The 2 mm sheet lid of an outdoor robot carries a swivelling hose boom, and needs stiffening from below. Take the swivel's axis as datum, x rearwards and y to the right. The boom's pedestal stands on the lid with 5.5 mm holes at x ±20, y ±43 mm, and brings a moment of up to 17 N m in any direction. A lug for the lid's gas spring, 36 × 16 mm, hangs below at x 68, y 160 mm, with 5.5 mm screw holes at x 57 and 79 mm, and can be pulled with about 650 N when someone leans on the open lid. The lid's foam seal begins at y ±182 mm, and in front at x −30 mm. We need 400 a year.

The plate has two jobs: to carry the boom's moment out towards the lid's folded edges, and to give screws some thread that 2 mm sheet cannot. It is laser-cut from 8 mm 6061-T6 and anodised for bonding to the lid.

The main strip is 56 mm wide and 356 mm long, ending 4 mm short of the seal on each side. With the boom sideways, each half takes about 8.5 N m, and 8,500 / (56 × 8² / 6) = 14 MPa. The same width of bare 2 mm sheet would see about 230 MPa.

At the right end an ear reaches back to x 92 mm for the gas spring's lug, with a sloping edge into the strip. Six M5 threads go through: four under the pedestal and two for the lug.

CAD program (CadQuery, mm):

```python
"""Backing plate."""

import cadquery as cq

LEFT, RIGHT = -1, 1
SIDES = (LEFT, RIGHT)

STAY_Y = 174
STAY_TOP = (-177, 176)
STAY_LUG, STAY_LUG_SCREW = (36, 16, 18), 11
STAY_PIN_L = 12
STAY_LUG_Y = STAY_Y - (STAY_PIN_L + STAY_LUG[1]) / 2
SWIVEL_X = -245
PEDESTAL_SCREWS = [(u * 20, v * 43) for u in SIDES for v in SIDES]
BACKING = (56, 356, 8)  # it leads the boom's moment to the lid's skirts
BACKING_EAR = (STAY_TOP[0] - SWIVEL_X + 24, 90, 140)  # it carries the stay's lug: x of its end, y of its root and of its end
BACKING_HOLES = PEDESTAL_SCREWS + [(STAY_TOP[0] - SWIVEL_X + s * STAY_LUG_SCREW, STAY_LUG_Y) for s in SIDES]

x, y, (end, root, knee) = BACKING[0] / 2, BACKING[1] / 2, BACKING_EAR
plate = (
    cq.Workplane("XY")
    .polyline([(-x, -y), (x, -y), (x, root), (end, knee), (end, y), (-x, y)])
    .close()
    .extrude(BACKING[2])
    .edges("|Z")
    .fillet(4)
    .faces(">Z")
    .workplane(origin=(0, 0, BACKING[2]))
    .pushPoints(BACKING_HOLES)
    .hole(5)  # M5, tapped through
)

result = plate
```
